Middle body of a micro servo; it holds every axis. Datum: middle of the servo's base, z up, mm.
- Covers meet it at z 6 and z 14.5, outline 20 x 8. Upper cover inside: 18.4 x 6.4, corner bosses of 1.15 radius.
- Four 1 mm screws pass at (±8.9, ±2.85).
- Motor, 6 x 12, at x 6.1: front face z 13.45, nose 2.2 x 0.6.
- Gear pins, 0.8: x -1.4 from z 13.8, 6.24 gear standing at 15.45; x 2.5 from 13.4, 5.87 gear at 14.6. The upper cover holds their upper ends.
- Output at x -5.9: 2.38 journal from z 14.1, 0.2 washer below, 1.3 tang to z 11.1.
- Potentiometer: 6 across, face at z 13.3, tab 3 wide to 3.9 towards +x.
- Board 10.3 x 6 x 0.8, centred x -2.4, underside z 6.75. Four ribs of the lower cover enter the corners of its pocket up to z 6.6; they locate that cover and shut the board in.
- Lead: three 0.9 wires at x -10, z 1.95, in a slot 2.8 wide at z 1.5, widening 3° a side; close it and grip them.
- Centres within 0.02; 20 N sideways per axis; damp air.
- 60,000 a year.

Four axes must keep their centres within 0.02 mm in damp air, so one deck carries all their seats, and ground pins in one mould half form them. PBT-GF30 is moulded because it hardly takes up water.

The deck is 1.2 mm thick, 1.05 over the motor. The gear pins press into 0.79 mm seats. The long pin's seat is carried up to its gear and is 1.65 mm deep: 20 / (0.8 x 1.65) = 15 MPa. The output runs in a 2.40 mm bore with a 0.6 mm floor under the washer, so thrust stays off the potentiometer.

The motor's nose presses into a 2.19 mm pilot, and a 6.1 mm collar leaves room for glue round the can. A keyed seat stops the potentiometer turning. Ledges and end stops form the board's pocket.

A lip 0.6 mm high locates the upper cover with 0.02 mm a side. At the lead's end a tongue fills the slot and presses 0.2 mm into the insulation.

CAD program (CadQuery, mm):

```python
"""Main case."""

from math import radians, tan
import cadquery as cq

CASE_L, CASE_W = 20, 8
CORNER_R = 0.5
LOWER_SEAM = 6
UPPER_SEAM = 14.5
WALL = 0.8
DRAFT = 0.5
SLIP, LIP_SLIP = 0.05, 0.02  # a side: at the tongue, at the lip
LEAD_IN, INSIDE_R = 0.1, 0.2
SCREW_X, SCREW_Y = 8.9, 2.85
SCREW_HOLE = 1.1
SCREW_BOSS_D = 2.3
DECK_T, SEAT_DEPTH, SEAT_WALL = 1.2, 2.6, 0.8  # gear deck, and the seats of motor and potentiometer under it
MOTOR_DECK_T, SEAT_CORNER = 1.05, 0.25
LIP_T, LIP_H, LIP_GAP = 0.6, 0.6, 4.8  # the lip is left out beside the first wheel
RIB_T, RIB_IN, LEDGE_XS = 0.6, 0.65, (-3.6, 0.9)  # ribs that hold the board
LEAD_D, LEAD_Z, SLOT_W, SLOT_DRAFT = 0.9, 1.95, 2.8, 3
LEAD_PINCH = 0.2  # the tongue presses so far into the insulation and takes the pull off the solder
DECK_UNDER, MOTOR_Z = UPPER_SEAM - DECK_T, UPPER_SEAM - MOTOR_DECK_T
ROOM_L, ROOM_W = CASE_L - 2 * WALL, CASE_W - 2 * WALL
CORNERS = [(i * SCREW_X, j * SCREW_Y) for i in (-1, 1) for j in (-1, 1)]
PINION_10 = (0.15, 10, 0.45, 1.93, 0)
WHEEL_38 = (0.15, 38, -0.45, 5.87, 0.035)
PINION_9 = (0.2, 9, 0.45, 2.35, 0)
WHEEL_30 = (0.2, 30, -0.45, 6.24, 0.035)
FOURTH_WHEEL = (*WHEEL_30[:4], 0.025)
PINION_15 = (0.2, 15, 0.5, 3.6, 0)
OUTPUT_WHEEL = (0.2, 30, -0.5, 6.2, 0.02)
MESHES = [(PINION_10, WHEEL_38), (PINION_9, WHEEL_30), (PINION_9, WHEEL_30), (PINION_9, FOURTH_WHEEL), (PINION_15, OUTPUT_WHEEL)]
CENTRES = [pinion[0] * (pinion[1] + wheel[1]) / 2 for pinion, wheel in MESHES]
OUTPUT_X = -5.9
LONG_PIN_X = OUTPUT_X + CENTRES[4]
SHORT_PIN_X = LONG_PIN_X + CENTRES[3]
MOTOR_X = SHORT_PIN_X + CENTRES[0]
LONG_PIN_Z, SHORT_PIN_Z, PIN_BOSS_D, PIN_PAD_D, PIN_PAD_H = 13.8, 13.4, 2.4, 1.5, 0.1
PIN_SEAT = 0.79
WHEEL_T = 0.6
WHEEL_GAP, TIP_GAP = 0.25, 0.2  # between two wheels that overlap, between a wheel and the case
GEAR_1_Z = UPPER_SEAM + PIN_PAD_H
GEAR_2_Z = GEAR_1_Z + WHEEL_T + WHEEL_GAP
FOOT_BORE = 2.4
FOOT_FLOOR = 0.6
TANG_HOLE = 1.5
WASHER_Z = DECK_UNDER + FOOT_FLOOR
MOTOR_D = 6
MOTOR_PILOT, WAY_D = 2.19, 6.25  # the nose is pressed into the deck; the screw bosses stand back from motor and potentiometer
POT_D = 6
POT_TAB_W = 3
POT_TAB_REACH = 3.9
GLUE_GAP = 0.1  # on the diameter
BOARD_Z = 6.75
BOARD_L = 10.3
BOARD_T = 0.8
BOARD_GAP = 0.2  # all round its routed edge
POCKET_FROM = SCREW_BOSS_D / 2 - SCREW_X
POCKET_TO = POCKET_FROM + BOARD_L + 2 * BOARD_GAP
BOARD_X = (POCKET_FROM + POCKET_TO) / 2


def level(z):
    return cq.Workplane("XY", origin=(0, 0, z))


def lean(height):
    """How far a drafted wall leans over that height."""
    return height * tan(radians(DRAFT))


def lathe(points):
    """A half section (radius, height) revolved about z."""
    return cq.Workplane("XZ").polyline(points).close().revolve(360, (0, 0, 0), (0, 1, 0))


def side_ribs(xs, inner, outer, foot):
    """A pair of ribs at each x, from inner to outer either side of the centre line.

    They hang from the deck and are drafted down to the foot."""
    height = DECK_UNDER - foot
    root = 2 * lean(height)
    return (
        level(DECK_UNDER)
        .workplane(invert=True)
        .pushPoints([(x, side * (inner + outer) / 2) for x in xs for side in (-1, 1)])
        .rect(RIB_T + root, outer - inner + root)
        .extrude(height, taper=DRAFT)
    )


def screw_bosses(z, depth):
    """The drafted screw bosses in the corners of the room under the deck; they run into its walls."""
    return (
        level(z)
        .pushPoints(CORNERS)
        .circle(SCREW_BOSS_D / 2)
        .extrude(depth, taper=-DRAFT)
        .intersect(level(z).rect(ROOM_L + WALL, ROOM_W + WALL).extrude(depth))
    )


def cover_room(inset):
    """The inside of the top cover's rim, between the four screw bosses, as high as the lip."""
    return (
        level(UPPER_SEAM)
        .rect(ROOM_L - 2 * inset, ROOM_W - 2 * inset)
        .extrude(LIP_H)
        .cut(level(UPPER_SEAM).pushPoints(CORNERS).circle(SCREW_BOSS_D / 2 + inset).extrude(LIP_H))
    )


def lead_slot(inset):
    """The tapered slot for the lead, seen from the end of the case."""
    foot = LEAD_Z - LEAD_D / 2
    low, high = SLOT_W / 2 - inset, SLOT_W / 2 - inset + (LOWER_SEAM - foot) * tan(radians(SLOT_DRAFT))
    return (
        cq.Workplane("YZ", origin=(-CASE_L / 2, 0, 0))
        .polyline([(-low, foot), (low, foot), (high, LOWER_SEAM), (-high, LOWER_SEAM)])
        .close()
    )


outline = cq.Sketch().rect(CASE_L, CASE_W).vertices().fillet(CORNER_R)
case = level(LOWER_SEAM).placeSketch(outline).extrude(UPPER_SEAM - LOWER_SEAM, taper=DRAFT)

# room under the deck, deeper between the two seats
seat_z = DECK_UNDER - SEAT_DEPTH
high = seat_z - LOWER_SEAM
case = case.cut(level(LOWER_SEAM).rect(ROOM_L, ROOM_W).extrude(high, taper=DRAFT))
left, right = OUTPUT_X + POT_D / 2, MOTOR_X - MOTOR_D / 2 + INSIDE_R
between_seats = (
    level(seat_z)
    .center((left + right) / 2, 0)
    .rect(right - left, ROOM_W - 2 * lean(high))
    .extrude(SEAT_DEPTH)
    .edges("|Z")
    .fillet(INSIDE_R)
)
for x, d in ((OUTPUT_X, POT_D), (MOTOR_X, MOTOR_D)):
    between_seats = between_seats.cut(level(seat_z).center(x, 0).circle(d / 2 + SEAT_WALL).extrude(SEAT_DEPTH))
case = case.cut(between_seats).union(screw_bosses(LOWER_SEAM, high))

# the board's pocket: four ledges, two end stops and a chamfered mouth
for xs, foot in ((LEDGE_XS, BOARD_Z + BOARD_T), ((POCKET_TO + RIB_T / 2,), LOWER_SEAM)):
    case = case.union(side_ribs(xs, ROOM_W / 2 - RIB_IN, (ROOM_W + WALL) / 2, foot))
case = case.cut(
    level(LOWER_SEAM)
    .center(BOARD_X, 0)
    .rect(POCKET_TO - POCKET_FROM + 2 * BOARD_GAP, ROOM_W + 2 * BOARD_GAP)
    .extrude(3 * BOARD_GAP, taper=30)
)

# tongue that closes the slot and pinches the lead
tongue = lead_slot(SLIP).extrude(WALL).intersect(
    level(LOWER_SEAM)
    .workplane(invert=True)
    .center(-(CASE_L - WALL) / 2, 0)
    .rect(WALL, CASE_W)
    .extrude(LOWER_SEAM - LEAD_Z - LEAD_D / 2 + LEAD_PINCH, taper=DRAFT)
)
case = case.union(tongue)

# the motor's way past the screw bosses, its seat, and the pilot for its nose
way_r, seat_r, pilot_r = WAY_D / 2, (MOTOR_D + GLUE_GAP) / 2, MOTOR_PILOT / 2
motor_seat = lathe([
    (0, LOWER_SEAM), (way_r + lean(high), LOWER_SEAM), (way_r, seat_z), (seat_r, seat_z + SEAT_CORNER), (seat_r, MOTOR_Z - SEAT_CORNER),
    (seat_r - SEAT_CORNER, MOTOR_Z), (pilot_r + LEAD_IN, MOTOR_Z), (pilot_r, MOTOR_Z + LEAD_IN), (pilot_r, UPPER_SEAM), (0, UPPER_SEAM),
])
pin_boss = level(DECK_UNDER).center(SHORT_PIN_X, 0).circle(PIN_BOSS_D / 2).extrude(-(DECK_UNDER - SHORT_PIN_Z + WALL))
case = case.union(pin_boss).cut(motor_seat.translate((MOTOR_X, 0, 0)))

# the potentiometer's way and its seat, with a key slot for its tab
pot_r = (POT_D + GLUE_GAP) / 2
pot_seat = lathe([
    (0, LOWER_SEAM), (way_r + lean(high), LOWER_SEAM), (way_r, seat_z), (pot_r, seat_z + SEAT_CORNER), (pot_r, DECK_UNDER), (0, DECK_UNDER),
])
key_slot = level(seat_z).center(OUTPUT_X + POT_TAB_REACH / 2, 0).rect(POT_TAB_REACH, POT_TAB_W + GLUE_GAP).extrude(SEAT_DEPTH)
case = case.cut(pot_seat.translate((OUTPUT_X, 0, 0))).cut(key_slot)

# lip that locates the top cover
lip = (
    cover_room(LIP_SLIP)
    .cut(cover_room(LIP_SLIP + LIP_T))
    .cut(level(UPPER_SEAM).center(SHORT_PIN_X, 0).rect(LIP_GAP, CASE_W).extrude(LIP_H))
)
case = case.union(lip).faces(">Z").edges().chamfer(1.5 * LEAD_IN)

# bosses of the output's foot and the long pin, tied by a rib and cut back for the first wheel
boss_top = GEAR_2_Z - TIP_GAP
boss_h = boss_top - UPPER_SEAM
bosses = (
    level(UPPER_SEAM).center(OUTPUT_X, 0).circle(FOOT_BORE / 2 + WALL).extrude(boss_h)
    .union(level(UPPER_SEAM).center(OUTPUT_X + CENTRES[4] / 2, 0).rect(CENTRES[4], WALL).extrude(boss_h))
    .union(level(UPPER_SEAM).center(LONG_PIN_X, 0).circle(PIN_BOSS_D / 2).extrude(boss_h))
    .cut(level(UPPER_SEAM).center(SHORT_PIN_X, 0).circle(WHEEL_38[3] / 2 + TIP_GAP).extrude(boss_h))
)
case = case.union(bosses)

# bearing of the output's foot; its floor keeps the thrust off the potentiometer
bearing = lathe([
    (0, DECK_UNDER), (TANG_HOLE / 2, DECK_UNDER), (TANG_HOLE / 2, WASHER_Z), (FOOT_BORE / 2, WASHER_Z),
    (FOOT_BORE / 2, boss_top - LEAD_IN), (FOOT_BORE / 2 + LEAD_IN, boss_top), (0, boss_top),
])
case = case.cut(bearing.translate((OUTPUT_X, 0, 0)))

# round seats of the gear pins, each in a pad that its gear stands on
for x, mouth, end in ((LONG_PIN_X, GEAR_2_Z, LONG_PIN_Z), (SHORT_PIN_X, GEAR_1_Z, SHORT_PIN_Z)):
    pad = level(UPPER_SEAM).center(x, 0).circle(PIN_PAD_D / 2).extrude(mouth - UPPER_SEAM)
    pin_seat = lathe([
        (0, end), (PIN_SEAT / 2, end), (PIN_SEAT / 2, mouth - LEAD_IN), (PIN_SEAT / 2 + LEAD_IN, mouth), (0, mouth),
    ])
    case = case.union(pad).cut(pin_seat.translate((x, 0, 0)))

case = case.cut(level(LOWER_SEAM).pushPoints(CORNERS).circle(SCREW_HOLE / 2).extrude(UPPER_SEAM - LOWER_SEAM))

result = case
```
